- One of the lifting propellers of a 10-inch drone; it turns clockwise seen from above.
- Disc: 254 mm. The next disc, of the same size, has its axis 274 mm away.
- Seat: a flat round face, 15 mm across. Heights are measured up from it.
- Shaft: M5, standing 16.5 mm above the seat. A flanged lock nut 5 mm high, with an 11.5 mm flange, clamps the hub.
- Motor below: its rim is 37 mm across and 4.3 mm below the seat.
- Duty: 12 N at 8,500 rpm in hover; 30 N and 0.5 N m at 13,500 rpm. The motor can't usefully turn faster.
- It hits grass and twigs, and users replace it often.
- 4,000 a year.

A part that is often replaced must be cheap and tough, so it is moulded in polycarbonate. Since speed is capped, thrust has to come from blade area: three blades, about 27 mm wide at a third of the radius and 10 mm near the tip.

The section has a flat bottom and thins from 3.4 mm at the root to 1.3 mm at the tip. Both edges keep a 0.6 mm land, so that the plastic fills them.

From 45 mm radius outward the pitch is 114 mm. Held to the hub, that pitch would make the blade some 25 mm tall at 14 mm radius, so it eases off inward and the root fits the hub's 10 mm.

The hub is 20.5 mm across with 0.6 degrees of draft. Its side narrows upward above and between the blades, but downward under them, where only the mould's lower half can shape it: upward draft there would make an undercut of 0.07 mm over some 6.5 mm of height. So the side stands back under each blade, by 0.16 mm at the bottom, which still leaves 1.8 mm of wall outside the pockets. Six pockets from below leave walls of about 2 mm, which limits sink marks, and 2.5 mm of solid top under the nut. The 5.1 mm bore is drilled after moulding, so that it centres well.

One thing must change before the mould is cut. As drawn, the blades meet the hub in sharp corners, and polycarbonate cracks from a notch: a twig could break a blade off and throw it. Each root needs a 0.8 mm radius all round.

The model, in CadQuery:

```python
"""Propeller CW."""

import math
import cadquery as cq

DRAFT = 0.6
PROP_D, PROP_PITCH, BLADES = 254, 114, 3
HUB_D, HUB_H, HUB_BORE = 20.5, 10, 5.1
HUB_POCKETS, HUB_POCKET_D, HUB_POCKET_AT, HUB_POCKET_H = 6, 4, 6.3, 7.5
UNDER_BLADE = [(8.7, 0), (8.1, 6.9), (-8, 1.6), (-8.3, 0)]  # across a root and up to its chord: the mould's lower half shapes the hub's side here
UNDER_H = 7.5  # where the side's two drafts would meet, just above the roots' chords
BLADE_EDGE, TIP_ROUND = 0.6, 7
BLADE_ROWS = [  # radius, leading edge, trailing edge, height of the chord's middle, thickness, pitch
    (5, 7.5, -7.5, 4.2, 3.4, 10), (14, 10, -9, 4.4, 3.4, 33), (23, 12, -10.3, 4.8, 3.2, 64), (33, 13.5, -11, 5, 3, 98), (45, 14, -11, 4.9, 2.8, PROP_PITCH),
    (60, 13.6, -9.8, 4.5, 2.5, PROP_PITCH), (78, 12.2, -8.3, 4.2, 2.2, PROP_PITCH), (96, 10.1, -6.7, 3.9, 1.9, PROP_PITCH),
    (112, 7.8, -5.6, 3.7, 1.6, PROP_PITCH), (PROP_D / 2, 5.3, -4.9, 3.6, 1.3, PROP_PITCH)]
AEROFOIL = [(0.04, 0.42), (0.14, 0.82), (0.32, 1), (0.55, 0.85), (0.8, 0.45)]  # share of the chord, share of the thickness


def chord_height(row, y):
    """The chord line of a blade's row, on the helix of its pitch."""
    radius, lead, trail, middle, _, pitch = row
    return middle + (y - (lead + trail) / 2) * pitch / (2 * math.pi * radius)


def blade_section(row, sense):
    """A flat-bottomed aerofoil with a land at both edges."""
    radius, lead, trail, _, thickness, _ = row

    def at(share, above):
        y = lead + share * (trail - lead)
        return sense * y, chord_height(row, y) + above

    stations = [(0, 0), *AEROFOIL, (1, 0)]
    return (
        cq.Workplane("YZ", origin=(radius, 0, 0))
        .spline([at(share, BLADE_EDGE / 2 + full * (thickness - BLADE_EDGE)) for share, full in stations])
        .lineTo(*at(1, -BLADE_EDGE / 2))
        .lineTo(*at(0, -BLADE_EDGE / 2))
        .close()
        .val()
    )


def make_propeller(sense):
    tip, lead, _ = BLADE_ROWS[-1][:3]
    corner = (tip - 0.1, sense * (lead - 2.2))
    plan = (
        cq.Workplane("XY")
        .polyline([(0, -20 * sense), (tip - 0.1, -20 * sense), corner, (tip - 20, sense * 18), (0, sense * 20)])
        .close()
        .extrude(2 * HUB_H, both=True)
        .edges("|Z")
        .edges(cq.selectors.NearestToPointSelector((*corner, 0)))
        .fillet(TIP_ROUND)
    )
    blade = cq.Workplane(obj=cq.Solid.makeLoft([blade_section(row, sense) for row in BLADE_ROWS])).intersect(plan)

    # what is taken off the hub's side under a blade, so that it narrows downward
    lean = UNDER_H * math.tan(math.radians(DRAFT))
    under = (
        cq.Workplane("YZ")
        .polyline([(sense * y, z) for y, z in UNDER_BLADE])
        .close()
        .extrude(HUB_D)
        .cut(cq.Workplane(obj=cq.Solid.makeCone(HUB_D / 2 - 2 * lean, HUB_D / 2 - lean, UNDER_H)))
    )

    propeller = cq.Workplane(obj=cq.Solid.makeCone(HUB_D / 2, HUB_D / 2 - HUB_H * math.tan(math.radians(DRAFT)), HUB_H))
    angles = [i * 360 / BLADES for i in range(BLADES)]
    for angle in angles:
        propeller = propeller.cut(under.rotate((0, 0, 0), (0, 0, 1), angle))
    for angle in angles:
        propeller = propeller.union(blade.rotate((0, 0, 0), (0, 0, 1), angle))
    propeller = propeller.cut(cq.Workplane("XY").circle(HUB_BORE / 2).extrude(2 * HUB_H, both=True))

    pocket = cq.Solid.makeCone(HUB_POCKET_D / 2, HUB_POCKET_D / 2 - 0.15, HUB_POCKET_H)
    pockets = (
        cq.Workplane("XY")
        .polarArray(HUB_POCKET_AT, 30, 360, HUB_POCKETS)
        .eachpoint(lambda loc: pocket.moved(loc))
    )
    return propeller.cut(pockets)


result = make_propeller(-1)
```
